- Holds two 2 mm frame plates of a toy car exactly 10 mm apart, and ties them together.
- A 2.2 x 6.5 mm tapping screw comes through each plate on the spacer's axis, so 4.5 mm of each screw reaches into it.
- Children of ten drive the screws with a small screwdriver, and may take them out and put them back.
- Nothing else comes within 5 mm of the axis.
- Indoor and garden use, up to 60 °C in the sun.
- 20,000 a year, from a simple tool without side slides.

The screws cut their own thread and may come out again, so I want a tough plastic: nylon, injection moulded. The post is 10 mm long, which sets the plate gap directly.

A 1.75 mm pilot runs right through, with a 0.3 mm lead-in at each mouth to start the screw straight. The two screws use 9 mm of the 10, so their tips stay 1 mm apart.

The outside is a hexagon, 5.5 mm across flats, because a child can hold flats still while driving a screw. The tool parts at the middle, and the sides taper 1 degree toward both ends. The ends are then about 5.3 mm across flats, with 1.8 mm of wall round the pilot. Both ends are alike, so it can't be fitted the wrong way round.

The model, in FreeCAD:

```python
"""Spacer. Hexagon post, parted at its middle, with a pilot hole right through."""

import math
import FreeCAD as App
import Part
from FreeCAD import Vector

LEAD_IN = 0.3  # at each mouth of the pilot
DRAFT = 1
PLATE_GAP = 10
SPACER_FLATS = 5.5
SPACER_PILOT = 1.75  # for ST2.2 thread-forming screws
PLATE_IN = PLATE_GAP / 2


def bore_cutter(diameter, mouth, depth):
    """A bore with its lead-in, from z = mouth over depth (negative: downward)."""
    r, way = diameter / 2, math.copysign(1, depth)
    axis = Vector(0, 0, way)
    lead_in = Part.makeCone(r + LEAD_IN, r, LEAD_IN, Vector(0, 0, mouth), axis)
    bore = Part.makeCylinder(r, abs(depth) - LEAD_IN, Vector(0, 0, mouth + way * LEAD_IN), axis)
    return lead_in.fuse(bore)


def hexagon(flats, z):
    """A hexagon wire at height z, with two of its flats square to X."""
    r = flats / 2 / math.cos(math.radians(30))
    angles = [math.radians(30 + 60 * i) for i in range(6)]
    points = [Vector(r * math.cos(a), r * math.sin(a), z) for a in angles]
    return Part.makePolygon(points + points[:1])


end_flats = SPACER_FLATS - 2 * PLATE_IN * math.tan(math.radians(DRAFT))
spacer = Part.makeLoft(
    [hexagon(end_flats, -PLATE_IN), hexagon(SPACER_FLATS, 0), hexagon(end_flats, PLATE_IN)],
    True,  # solid
    True,  # ruled
)
for end in (-PLATE_IN, PLATE_IN):
    spacer = spacer.cut(bore_cutter(SPACER_PILOT, end, -end))

result = spacer
Part.show(result)
```
